This part joins the mast of a 30 kg helicopter drone to its two-blade rotor. 200 a year.

- Datum: the rotor's centre; x along the blades, z up.
- The mast, 15 mm across, comes from below and ends at z = -11. A 5 mm shoulder bolt with a 25 mm plain shank crosses it along x at z = -21.
- A 10 mm steel spindle runs through along x and carries the blades' pull itself. It must rock slightly in two rubber sleeves, 18.4 outside when free and 9 long, whose outer ends lie at x = ±23.
- The blade grips begin at x = ±24.5.
- Two follower arms swing on M3 shoulder screws along y, at z = -31: one at x = -8 on the face y = 15, one at x = 8 on y = -15.
- Loads: 300 N lift; 26 N m lasting, 52 N m peak; 1,200 rpm, outdoors.

Torque through one cross bolt is the hard case. At 52 N m each side of the 15 mm mast sees 3.5 kN, and on the nut's side only 4.7 mm of plain shank lies in the hub's wall, so the bolt presses on it with just under 150 MPa. That is comfortable for 7075-T6, from which I mill the hub.

The body is 25.6 wide along the bolt, so the 25 mm shank crosses both shear planes and the nut still clamps. The foot reaches z = -37 and takes in 26 mm of mast. The seat is a millimetre deeper, so the bolt alone sets the height, and 4 mm of metal stays under the spindle's bore.

That bore is 12, which leaves 1 mm round the spindle for rocking. Each end opens to an 18 seat, 9 deep, which squeezes its rubber sleeve. Round bosses carry the seats out to x = ±23, short of the grips. The flat sides at y = ±15 take the followers' threads, which end clear of the mast.

The model, in FreeCAD:

```python
"""Rotor hub."""

import math

import FreeCAD as App
import Part
from FreeCAD import Vector

TAP_DRILL = {3: 2.5, 4: 3.3, 5: 4.2, 6: 5}
PITCH = {3: 0.5, 4: 0.7, 5: 0.8, 6: 1}
LEAD_IN = 0.4
REAMED = 0.02
MAST_D = 15
MAST_TOP = 545
HUB_BOLT_Z = 535
MAST_BOLT = (5, 25)
HUB_Z = 556
HUB_HALF = 23
HUB_BODY = 12.8
HUB_SIDE = 15
HUB_FOOT = 519
DAMPER = (18, 9)
FOLLOWER_Z = 525
FOLLOWER_X = -8
X, Y, Z = Vector(1, 0, 0), Vector(0, 1, 0), Vector(0, 0, 1)


def bore(part, at, way, d, depth):
    return part.cut(Part.makeCylinder(d / 2, depth, Vector(*at), way))


def tapped(part, at, way, d, depth):
    """A blind thread, drilled three pitches deeper."""
    part = bore(part, at, way, d, depth)
    return bore(part, at, way, TAP_DRILL[d], depth + 3 * PITCH[d])


def seat(part, at, way, d, depth):
    """A bore for a bearing or shaft, with its lead-in."""
    part = bore(part, at, way, d, depth)
    return part.cut(Part.makeCone(d / 2 + LEAD_IN, d / 2, LEAD_IN, Vector(*at), way))


def outline(x, side, foot, r):
    """The hub's section at x: a round top and a foot with rounded corners."""
    def p(y, z):
        return Vector(x, y, z)

    k = r * (1 - math.sqrt(0.5))
    edges = [
        Part.Arc(p(side, 0), p(0, side), p(-side, 0)).toShape(),
        Part.LineSegment(p(-side, 0), p(-side, foot + r)).toShape(),
        Part.Arc(p(-side, foot + r), p(-side + k, foot + k), p(-side + r, foot)).toShape(),
        Part.LineSegment(p(-side + r, foot), p(side - r, foot)).toShape(),
        Part.Arc(p(side - r, foot), p(side - k, foot + k), p(side, foot + r)).toShape(),
        Part.LineSegment(p(side, foot + r), p(side, 0)).toShape(),
    ]
    return Part.Face(Part.Wire(edges))


foot = HUB_FOOT - HUB_Z
hub = outline(-HUB_BODY, HUB_SIDE, foot, 2).extrude(Vector(2 * HUB_BODY, 0, 0))
boss = Part.makeCylinder((2 * HUB_SIDE - 3) / 2, 2 * HUB_HALF, Vector(-HUB_HALF, 0, 0), X)
hub = hub.fuse(boss).removeSplitter()
hub = bore(hub, (-HUB_HALF, 0, 0), X, 12, 2 * HUB_HALF)
hub = seat(hub, (0, 0, foot), Z, MAST_D, MAST_TOP - HUB_FOOT + 1)
hub = bore(hub, (-HUB_BODY, 0, HUB_BOLT_Z - HUB_Z), X, MAST_BOLT[0] + REAMED, 2 * HUB_BODY)
for side in (1, -1):
    hub = seat(hub, (side * HUB_HALF, 0, 0), X * -side, *DAMPER)
    hub = tapped(hub, (side * FOLLOWER_X, side * HUB_SIDE, FOLLOWER_Z - HUB_Z), Y * -side, 3, 6)

result = hub.removeSplitter()
Part.show(result)
```
